Two plastic gears of a small servo, each with a 1.04 mm bore, turn at different speeds on one fixed axle. Measured from the floor of its lower seat, the axle stands in a 0.99 mm hole 2.0 mm deep in a plastic deck, and its upper end enters a blind 1.02 mm hole in the lid that begins at 10.2 mm and ends at 11.7 mm; it must stay upright by itself until the lid is on. At stall the upper gear loads it with 50 N at 8.15 mm, of which the lid's hole takes about 30 N; the gears are greased, and 50,000 axles are needed a year.

Bending decides the material. If the gear's load fell on one point, the upper seat's 30 N at 2.8 mm would give 84 N·mm, and on a 1.0 mm pin that is 84 / 0.098 = 860 MPa. The gear's long bore spreads the load, so the true figure is lower, but soft steel would still be a risk. Hardened, ground shafting takes it and gives the gears a smooth journal.

The diameter of 1.0 mm leaves 0.04 mm of running play in the gears and 0.01 mm of interference in the deck, enough to hold the pin upright without splitting the plastic.

The length is 11.6 mm, 0.1 mm short of the lid's blind end, so the pin never holds the case open. It is cut and ground to length. Both ends have 0.1 mm chamfers, which help it into the two seats.

The part in CadQuery (millimetres):

```python
"""Gear pin."""

import cadquery as cq

pin_d = 1.0
pin_l = 11.6
pin_chamfer = 0.1

result = (
    cq.Workplane("XY")
    .circle(pin_d / 2)
    .extrude(pin_l)
    .edges("%CIRCLE")
    .chamfer(pin_chamfer)
)
```
